- Holds a hub motor's fixed axle up into the open seat of a suspension arm, and keeps it from turning.
- Axle: 17 mm diameter, with one flat facing down, 7 mm below its centre. It crosses the arm at a right angle.
- Arm: 29.6 mm wide. Its underside lies 0.5 mm above the axle's flat and has four M6 threads, 30 mm apart along the arm and 14 mm across, centred on the axle.
- A brake housing starts 1.2 mm beyond the arm's outboard side.
- Motor torque peaks at 15 N m. The floor's load, 230 N at rest, goes up into the arm, but the wheel stands 70 mm outboard of the arm's middle, so this load also tips the axle's inboard end down onto the cap. The hanging motor's weight pulls down too.
- Indoors, close to the floor, 0 to 40 °C.
- Two per robot, 400 a year.

Torque tries to roll the axle onto the edge of its flat. The flat is 9.6 mm wide, so 15 N m asks 15,000 / 4.8 = 3.1 kN of clamping. The wheel's overhang asks less: it tips the axle about the arm's outboard edge, 55.2 mm from the wheel's middle, and presses on the cap's inboard edge with 230 x 55.2 / 29.6 = 430 N.

A plain block does this: S235, 12 mm thick, 48 x 29.6 mm, laser cut, drilled and zinc plated. It ends flush with the arm, so it stays clear of the brake. Four 6.6 mm holes match the threads.

The 0.5 mm gap makes the cap press on the flat and not on the arm. It therefore bends as the screws are tightened, which limits their preload. At 4.5 kN a screw the middle sees 18,000 x 6.3 / 710 = 160 N/mm², below the 235 of S235, and the joint resists 18,000 x 0.0048 = 86 N m.

CAD program (FreeCAD, mm):

```python
"""Axle cap."""

import FreeCAD as App
import Part
from FreeCAD import Vector

CLEAR = {3: 3.4, 4: 4.5, 5: 5.5, 6: 6.6, 8: 9}  # ISO 273 medium
CORNERS = [(1, 1), (-1, 1), (-1, -1), (1, -1)]
ARM_T = 29.6
CLAMP_L = 48
CLAMP_T = 12
CLAMP_HOLES = (30, 14)


def grid(size, middle=(0, 0)):
    """The four corners of a hole pattern."""
    return [(middle[0] + a * size[0] / 2, middle[1] + b * size[1] / 2) for a, b in CORNERS]


def holes(shape, points, d):
    """Round holes through the plate."""
    return shape.cut([Part.makeCylinder(d / 2, CLAMP_T + 2, Vector(x, y, -1)) for x, y in points])


cap = Part.makeBox(CLAMP_L, ARM_T, CLAMP_T, Vector(-CLAMP_L / 2, -ARM_T / 2, 0))
upright = [e for e in cap.Edges if e.BoundBox.ZLength > CLAMP_T / 2]
cap = cap.makeFillet(4, upright)
cap = holes(cap, grid(CLAMP_HOLES), CLEAR[6])

result = cap
Part.show(result)
```
